A drone's removable battery needs a lower case that holds the cell and charger and locks the pack in its tunnel, released by finger and thumb. From the middle of the pack's front edge at the lid's seam, y forward, the tunnel is 28.4 mm wide with its floor at z −8.7 and its mouth at y −52; guide ribs at the front end take a case 22.8 mm wide, and each wall has a window from y −50.2 to −46.2. Inside go a 20 × 42 × 10 mm cell weighing 16.5 g, which may rise 2.3 mm into the lid, and a charging board behind the front face with its underside at z −4.2, screws at (±7.5, −5), a USB socket that needs an opening 8.6 mm wide and a lamp at (5.6, −12.4). Dry hand use; 200,000 a year.

The latches must bend and the case must stay shut around the cell, so I keep the two apart: a closed ABS box with 1 mm walls, and two latches standing outside it.

Each latch starts at the tail, bows round the corner and runs forward along the flank. That path gives a 1.3 mm thick strip enough length to flex. Its outer face is 14 mm from the middle, just inside the tunnel wall, and a 1.25 mm barb enters the window. Three ribs on each side lie behind the tunnel's mouth. The fingers squeeze there, which frees the barbs, and pull with the same grip. The release force remains to be tested.

Inside, a 1.1 mm bulkhead separates the cell from the charging board. Two posts carry the board, and a notch and a 1 mm hole serve its USB socket and lamp. Everything opens up or down, so a simple two-part mould forms the piece.

The part in build123d (millimetres):

```python
"""Battery tray."""

import math
from build123d import *

wall = 1.1
plate = 1.0
draft, rib_draft = 1.0, 0.5  # degrees
play = 0.2  # between mouldings that move
arm_screw = dict(d=1.4, length=5, head=2.7, high=1.15, pilot=1.1, clear=1.6, boss=3.1)
pack_w = 11.4
tray_h = 8.7
pack = [(pack_w - 1, 0), (pack_w, -1), (pack_w, -58.4), (8.6, -60.7), (8.6, -62.9), (5, -63.4)]
cell_size, cell_y = (20, 42, 10), -36.5  # a 102040 cell with the protection board at its front end
latch_bow, latch_t = [(8.4, -62.9), (11, -62.6), (14, -60)], 1.3  # outer face of a side latch, from its root round the tail's corner
barb_y = -50
barb_l = 3
barb_h = 1.25
grip_y, grip_top, grip_h = (-54, -56.5, -59), 3, 1.3  # ribs for finger and thumb
usb_w = 8.6  # notch for a USB Micro-B socket, in the front face, which the tunnel covers
charge_z, charge_t, charge_screw = -4.2, 0.8, (7.5, -5)
charge_lamp, lamp_hole = (5.6, -12.4), 1
UP = (Align.CENTER, Align.CENTER, Align.MIN)
CUT = Mode.SUBTRACT


def tan(degrees):
    return math.tan(math.radians(degrees))


def both(points):
    """The points and their images on the left side."""
    return [(side * x, y) for x, y in points for side in (1, -1)]


def beside(half, side):
    """An anticlockwise outline on the right side, or its image on the left."""
    return shape([(side * x, y) for x, y in half[::side]])


def whole(half):
    """A closed outline from its right half, which runs from front to back."""
    return [*half[::-1], *[(-x, y) for x, y in half if x]]


def inset(points, by):
    """An anticlockwise outline moved inward."""
    moved = []
    for a, b, c in zip([points[-1], *points], points, [*points[1:], points[0]]):
        p, q = (Vector(b) - Vector(a)).normalized(), (Vector(c) - Vector(b)).normalized()
        step = Vector(-p.Y - q.Y, p.X + q.X) * (by / (1 + p.dot(q)))
        moved.append((b[0] + step.X, b[1] + step.Y))
    return moved


def shape(points):
    with BuildSketch() as sketch:
        Polygon(*points, align=None)
    return sketch.sketch


def oblong(x, y, w, l, r=0):
    with BuildSketch() as sketch:
        with Locations((x, y)):
            RectangleRounded(w, l, r) if r else Rectangle(w, l)
    return sketch.sketch


def drafted(sketch, start, end, taper=draft):
    """The sketch drawn from one height to another, up or down; it narrows on its way."""
    solids = [Solid.extrude_taper(f if f.normal_at().Z > 0 else -f, (0, 0, abs(end - start)), taper) for f in sketch.faces()]
    return [(s if end > start else s.mirror(Plane.XY)).moved(Pos(0, 0, start)) for s in solids]


def bosses(spots, d, start, end, taper=rib_draft, mode=Mode.ADD):
    """Round bosses or cored holes, d across where they start."""
    high = abs(end - start)
    with Locations(*[Location((x, y, start), (0 if end > start else 180, 0, 0)) for x, y in spots]):
        if taper:
            Cone(d / 2, d / 2 - high * tan(taper), high, align=UP, mode=mode)
        else:
            Cylinder(d / 2, high, align=UP, mode=mode)


def holes(spots, d, start, end):
    bosses(spots, d, start, end, 0, CUT)


charge_screws = both([charge_screw])


def pack_plan(less=0):
    return shape(inset(whole(pack), less))


def usb_notch():
    return drafted(oblong(0, 0, usb_w, 3), 0, charge_z + charge_t - 0.3)


def latch_plan():
    """A bow from the tail round to the flank, and on to its barb; it bends in until its tip meets the case."""
    face, tip = latch_bow[-1][0], barb_y + barb_l
    inner = inset([*latch_bow, (face, grip_y[0]), (0, grip_y[0]), (latch_bow[0][0], latch_bow[0][1] + 2)], latch_t)[1:3]
    return [*latch_bow, (face, barb_y), (face + barb_h, barb_y), (face + barb_h, barb_y + 0.5), (face - 0.1, tip), (face - 0.8, tip), (face - latch_t, grip_y[0] + 1),
            *inner[::-1], (latch_bow[0][0], latch_bow[0][1] + latch_t)]


floor, face = plate - tray_h, latch_bow[-1][0]
with BuildPart() as part:
    add(drafted(pack_plan(), 0, -tray_h))
    chamfer(part.faces().sort_by(Axis.Z)[0].edges().filter_by(lambda e: e.center().Y > pack[2][1]), 0.5)
    add(drafted(pack_plan(plate), 0, floor), mode=CUT)
    # A bulkhead parts the cell from the charger's pocket; posts for the charge board, notch for its USB socket, hole for its lamp
    add(drafted(oblong(0, cell_y + cell_size[1] / 2 + 0.8, 2 * pack_w - plate, wall), floor, 0, rib_draft))
    bosses(charge_screws, arm_screw["boss"] + 0.1, floor, charge_z)
    holes(charge_screws, arm_screw["pilot"], charge_z, floor - 0.2)
    add(usb_notch(), mode=CUT)
    holes([charge_lamp], lamp_hole, floor, -tray_h)
    # Two latches outside the closed case: the pinch that frees them also pulls the pack
    pad = oblong(face - latch_t / 2, (grip_y[0] + grip_y[-1]) / 2, latch_t, grip_y[0] - grip_y[-1] + wall)
    for side in (1, -1):
        add(drafted(beside(latch_plan(), side), 0, 2 * play - tray_h, rib_draft))
        add(drafted(pad.mirror(Plane.YZ) if side < 0 else pad, 0, grip_top, rib_draft))
        for y in grip_y:
            for end in (2 * play - tray_h, grip_top):
                add(drafted(oblong(side * (face + grip_h / 2 - 0.25), y, grip_h + 0.5, wall), 0, end, rib_draft))

result = part.part
```
